Three aluminium pieces are stacked under a robot's wrist and must share one axis. The middle one is an adapter plate 20 mm thick, bored 80 mm right through. The pieces above and below each have a recess 80 mm across and 8 mm deep facing it, its mouth chamfered by 0.5 mm above and by 1 mm below. Design the part that lines them up; 300 a year.

It has to stay in the adapter when the gripper below is taken off, and the other two must slip on and off by hand. Screws outside an 80 mm radius from the axis clamp the lower joint, and others on a 125 mm circle the upper one. If those below slip, the part takes the sideways pull of gripper and load: 150 kg at 20 m/s², so 3 kN. Nothing passes through the middle.

One ring through the whole stack centres all three pieces without adding up errors between separate spigots.

Its middle 18 mm is turned to 80.09 mm and pressed into the adapter, so it stays there when the gripper comes off. Both ends are 79.96 mm, a sliding fit in the recesses. They stand out 7 mm, 1 mm less than the recesses are deep, so the plates meet before the ring bottoms. Small chamfers help it to enter.

A ramp 1 mm long joins the middle to each end. Both ramps lie inside the adapter and end at its faces, so all that stands out is 79.96 mm or less. If they began at the faces and ran outward, the ring would still be 80.025 mm where the upper recess's chamfer ends, 0.5 mm out, and could bind.

The chamfers on ring and recess leave 5 mm of the lower end to bear. 3 kN on 5 × 80 mm is 7.5 MPa, harmless to the aluminium. The ring itself is C45, which keeps its edges through many changes.

It is turned from hollow bar with a 60 mm bore. The wall of 10 mm is stiff enough to hold the press fit, and the ring weighs much less than a solid plug.

The part in CadQuery (millimetres):

```python
"""Centring ring."""

import cadquery as cq

FLANGE_PILOT = 80
PRESS = 0.03
MOUNT_T = 20

relief = (FLANGE_PILOT - 0.04) / 2
seat = (FLANGE_PILOT + 3 * PRESS) / 2
bore = 60 / 2
bottom, top = -7, MOUNT_T + 7

CENTRING_RING = [
    # outside, with z rising
    (relief - 1, bottom),
    (relief, bottom + 1),
    (relief, 0),  # both ramps end at the adapter's faces
    (seat, 1),
    (seat, MOUNT_T - 1),
    (relief, MOUNT_T),
    (relief, top - 1),
    (relief - 1, top),
    # bore, with z falling
    (bore + 0.5, top),
    (bore, top - 0.5),
    (bore, bottom + 0.5),
    (bore + 0.5, bottom),
]

result = (
    cq.Workplane("XZ")
    .polyline(CENTRING_RING)
    .close()
    .revolve(360, (0, 0, 0), (0, 1, 0))
)
```
